To turn a robot's side brush, a round belt of 1.2 mm must drive its spindle at 175 rpm from a pulley of 4.5 pitch radius that turns at 350 rpm. Heights in mm are from the top of the spindle's bearing sleeve, which is 3.2 in bore and about 6 across its end face. The spindle has a knurled seat of 2.3 diameter from a 3 mm shoulder at 0.1 up to its end at 5.9, and the belt runs at 4.1. The pulley also keeps the spindle from dropping out, so it may rub on the sleeve. The belt pulls with about 2 N and slips near 8 mN·m. The robot's wall is 11.9 from the axis and its ceiling at 9.1. We use 400,000 a year, two in each robot.

Half the speed asks for twice the pitch radius, 9 mm; the rim then reaches 9.6 mm and clears the wall by 2.3. Acetal suits a hub that rubs on the sleeve and grips a knurl.

The hub is 5.3 mm in diameter and uses the seat's full length of 5.8 mm, with a bore of 2.25 mm for the press. It stops on the shoulder, which sets 0.1 mm above the sleeve without a gauge.

The rim is 3.6 mm wide with a tapered groove. Its floor is 0.9 mm wide and carries the belt, and the flanks keep it centred. A web 1.2 mm thick and four ribs of 0.9 mm join rim and hub, in place of a solid disc that would sink and warp. The groove is an undercut all round, so two slides form it in the mould.

CAD program (build123d, mm):

```python
"""Brush pulley. z = 0 is the floor under the robot; the top of the spindle's bearing sleeve is at z = 41.3."""

from functools import cache
from math import radians, tan
from build123d import *

WALL, THIN, RIB = 1.3, 1.2, 0.9  # outer walls, inner walls and ribs
DRAFT = 0.6
GRIP = 0.05
SEAT_D = 2.3
Z_RECESS = 11.9
Z_BUSH = (Z_RECESS + WALL, 41.3)
Z_BELT = 45.4
BELT_D = 1.2
LARGE_PITCH_R = 9
PULLEY_W = 3.6
Z_PULLEY_SEAT, Z_PULLEY_TOP = Z_BUSH[1] + 0.1, Z_BELT + PULLEY_W / 2
UP = (Align.CENTER, Align.CENTER, Align.MIN)
CUT = Mode.SUBTRACT


def lean(height, taper=DRAFT):
    return abs(height) * tan(radians(taper))


def posts(points, d, z0, z1, taper=DRAFT, mode=Mode.ADD):
    """Round posts or holes from z0 to z1, of diameter d at z1 and wider by the taper at z0."""
    radii = (d / 2 + lean(z1 - z0, taper), d / 2)[:: 1 if z1 > z0 else -1]
    with Locations(*[(x, y, min(z0, z1)) for x, y in points]):
        if taper:
            Cone(*radii, abs(z1 - z0), align=UP, mode=mode)
        else:
            Cylinder(d / 2, abs(z1 - z0), align=UP, mode=mode)


def holes(points, d, mouth, end, lead=0.3):
    """Straight holes with a lead-in chamfer at the mouth."""
    posts(points, d, mouth, end, 0, CUT)
    if lead:
        posts(points, d, mouth, mouth + (lead if end > mouth else -lead), 45, CUT)


def turned(points, at=(0, 0), mode=Mode.ADD):
    """Revolves the (r, z) outline about an upright axis."""
    with BuildSketch(Plane.XZ) as section:
        Polygon(*points, align=None)
    with BuildPart() as tool:
        revolve(section.sketch, Axis.Z)
    add(tool.part.moved(Pos(*at)), mode=mode)


def belt_groove(pitch_r, z):
    """The (r, z) outline of a pulley's rim, from below."""
    root, rim, half = pitch_r - BELT_D / 2, pitch_r + BELT_D / 2, BELT_D / 2
    return [(rim, z - PULLEY_W / 2), (rim, z - half - 0.35), (root, z - half + 0.15), (root, z + half - 0.15), (rim, z + half + 0.35), (rim, z + PULLEY_W / 2)]


ORIGIN = [(0, 0)]


@cache
def make_brush_pulley():
    low, top, web, inner, boss = Z_BELT - PULLEY_W / 2, Z_PULLEY_TOP, Z_BELT - PULLEY_W / 2 + THIN, LARGE_PITCH_R - BELT_D / 2 - 1, SEAT_D / 2 + 1.5
    with BuildPart() as pulley:
        turned([(0, Z_PULLEY_SEAT), (boss, Z_PULLEY_SEAT), (boss, low), *belt_groove(LARGE_PITCH_R, Z_BELT), (inner, top), (inner - 0.1, web), (boss + 0.1, web), (boss, top), (0, top)])
        with BuildSketch(Plane.XY.offset(web)):
            with PolarLocations((inner + boss) / 2, 4):
                Rectangle(inner - boss + 0.6, RIB)
        extrude(amount=top - web - 0.4)
        holes(ORIGIN, SEAT_D - GRIP, Z_PULLEY_SEAT, top, 0.15)
    return pulley.part


result = make_brush_pulley()
```
